The closing spring of a circuit breaker pushes with up to 1.7 kN and rocks through about 6.5° as it works, and this part anchors its fixed end. Its datum is a fixed 10 mm cross pin with 21 mm free between two spacers of 14 mm outside diameter, and a wall stands 12 mm from the pin's axis on the side away from the spring; the spring, 40 mm outside and 28 mm inside, ends 12 mm from the pin's axis. Two guide rods of 5.02 mm diameter run inside the spring from the same level, 15.2 mm apart in the plane square to the pin, and must be held firmly at this end only. We need 1,500 a year.

Every surface but the holes is round about the spring's axis, so this is a lathe part. The load is mostly compression, and free-cutting steel is strong enough and quick to turn. Zinc plating protects it.

The eye is a 20 mm round with a 10.1 mm cross hole. It fits the 21 mm gap, and 1.7 kN over roughly 10 × 20 mm presses the pin with less than 10 MPa. A flange of 40 mm diameter and 4 mm thickness takes the whole end of the spring.

Beyond it a 25 mm stem runs 30 mm into the spring, with 1.5 mm of clearance all round. Its length is there for the rods, which are pressed into 5 mm holes over those 30 mm and so stay parallel. The holes go 2 mm further, into the flange. Outside each rod the stem keeps 2.4 mm of wall.

The part in build123d (millimetres):

```python
"""Spring foot."""

from functools import cache
from build123d import *

SIDES = (-1, 1)
PLAY = 0.1
SPRING_PIN_D = 10
SPRING_COLLAR = 14
ROD_D = 5
ROD_OFFSET = 7.6
SEAT_T = 5
SPRING_SEAT = SPRING_COLLAR / 2 + SEAT_T
CLOSING_D = 40
CUT = Mode.SUBTRACT


def discs(centres, d, mode=Mode.ADD):
    with Locations(*centres):
        Circle(d / 2, mode=mode)


def polygon_face(points):
    area = sum(a[0] * b[1] - b[0] * a[1] for a, b in zip(points, [*points[1:], points[0]]))
    return Face(Wire.make_polygon(points if area > 0 else points[::-1]))


def turned_steps(start, *steps, bore=0):
    """Revolves (diameter, length) steps about z, upward from start."""
    points, z = [(bore / 2, start)], start
    for d, length in steps:
        points += [(d / 2, z), (d / 2, z + length)]
        z += length
    revolve(Plane.XZ * polygon_face([*points, (bore / 2, z)]), Axis.Z)


FOOT_EYE, FOOT_STEM = (20, SPRING_SEAT + 5), (25, 30)
FOOT_STEPS = (-9, FOOT_EYE, (CLOSING_D, 4), FOOT_STEM)


@cache
def make_spring_foot():
    """An eye, the closing spring's fixed seat and a stem that holds the two guide rods, along z from the foot pin."""
    with BuildPart() as foot:
        turned_steps(*FOOT_STEPS)
        with BuildSketch(Plane.YZ):
            Circle((SPRING_PIN_D + PLAY) / 2)
        extrude(amount=FOOT_EYE[0] / 2, both=True, mode=CUT)
        with BuildSketch(Plane.XY.offset(SPRING_SEAT - 2)):
            discs([(0, s * ROD_OFFSET) for s in SIDES], ROD_D)
        extrude(amount=FOOT_STEM[1] + 2, mode=CUT)
    return foot.part


result = make_spring_foot()
```
